Running wheel for a dwarf hamster, open at the front so that the owner can watch.

1. It turns on a fixed axle that rises 2° outward: a 6 mm journal, 15 mm long, starts at a 9 mm shoulder. A 5.4 mm split neck follows, with barbs 24.6 mm from the shoulder that spread to 7.4 mm.
2. End play is 0.5 to 1 mm. The wheel is pushed on and pulled off by hand.
3. The shoulder stands 3.5 mm off a wall; a flange 24 mm across and 2.2 mm thick lies on that wall.
4. Where the axle leaves the wall, it is 63 mm above the floor; keep 5 mm clear.
5. The running surface is at least 90 mm across, gives the feet a hold and has no gaps for legs or tail.
6. The animal weighs about 50 g; allow 2 N for it as it runs.
7. 50,000 a year, at low cost.

Gaps for legs and tail rule out a spoked or wire wheel, so this is a closed cup: a back, a solid track and a hub. It is 112 mm across and 56 mm wide, and stays about 9 mm above the floor. Translucent polystyrene is stiff and cheap, and nothing here has to flex, because the axle does the snapping.

Twenty-four ribs along the track give the feet a hold, and 102 mm remain between opposite ribs. They run along the mould's pull, and the track has 1° of draft, so the wheel comes off the core without slides.

The hub is 24 mm long, which leaves 0.6 mm of end play before the barbs. It stands out 8 mm behind the back, to keep the drum clear of the flange, and 14 mm inside. Two core pins meet in the bore, which is 6.2 mm there and widens slightly to both ends.

The model, in FreeCAD:

```python
"""Wheel, with its axis upright along z: z = 0 is the outside of its back, the hub meets the axle's shoulder at z = -8, and the open front is at z = 56."""

from math import radians, sin, tan
import FreeCAD as App
import Part
from FreeCAD import Vector

WHEEL_D, WHEEL_W, WHEEL_T, WHEEL_DRAFT, RIBS = 112, 56, 1.8, 1, 24
WHEEL_FRONT_R = WHEEL_D / 2 - 1
WHEEL_BACK_R = WHEEL_FRONT_R - WHEEL_W * tan(radians(WHEEL_DRAFT))
HUB_D, HUB_FRONT, HUB_BACK = 11, 16, 8  # the hub stands out on both sides of the wheel's back
HUB_BORE, HUB_TAPER = 6.2, 0.11  # the bore is narrowest at its middle

Z = Vector(0, 0, 1)


def rounded(*points):
    """A face through points (x, z) or (x, z, corner radius)."""
    corners = [Vector(p[0], 0, p[1]) for p in points]
    bends = []  # each corner as its point, or as the start, middle and end of its arc
    for i, (x, z, *radius) in enumerate(points):
        corner = corners[i]
        if not radius:
            bends.append((corner,))
            continue
        r = radius[0]
        back_way = (corners[i - 1] - corner).normalize()
        onward = (corners[(i + 1) % len(corners)] - corner).normalize()
        half = back_way.getAngle(onward) / 2
        inward = (back_way + onward).normalize()
        bends.append((corner + back_way * (r / tan(half)),
                      corner + inward * (r / sin(half) - r),
                      corner + onward * (r / tan(half))))
    edges = []
    for i, bend in enumerate(bends):
        edges.append(Part.LineSegment(bends[i - 1][-1], bend[0]).toShape())
        if len(bend) == 3:
            edges.append(Part.Arc(*bend).toShape())
    return Part.Face(Part.Wire(edges))


front, back, hub, mouth = WHEEL_FRONT_R, WHEEL_BACK_R, HUB_D / 2, HUB_BORE / 2 + HUB_TAPER
profile = rounded((HUB_BORE / 2, (HUB_FRONT - HUB_BACK) / 2), (mouth, -HUB_BACK), (hub - 0.3, -HUB_BACK, 0.6), (hub - 0.1, 0, 1), (back, 0, 3),
                  (front, WHEEL_W - 2), (WHEEL_D / 2, WHEEL_W - 2, 0.5), (WHEEL_D / 2, WHEEL_W), (front - WHEEL_T, WHEEL_W, 0.6),
                  (back - WHEEL_T, WHEEL_T, 1.2), (hub, WHEEL_T, 1), (hub - 0.2, HUB_FRONT, 0.6), (mouth, HUB_FRONT))
# the wheel's seam lies behind a rib, so that it splits no fillet between ribs
wheel = profile.revolve(Vector(), Z, 360).rotated(Vector(), Z, 180 / RIBS)

rib = Part.makeCone(1.2, 0.7, WHEEL_W - 3)
# the turn by 60 degrees buries the rib's seam in the wall
rib.Placement = App.Placement(Vector(back - WHEEL_T, 0, 1),
                              App.Rotation(Vector(0, 1, 0), WHEEL_DRAFT) * App.Rotation(Z, 60))
ribs = [rib.rotated(Vector(), Z, (180 + 360 * i) / RIBS) for i in range(RIBS)]

result = wheel.fuse(ribs)
Part.show(result)
```
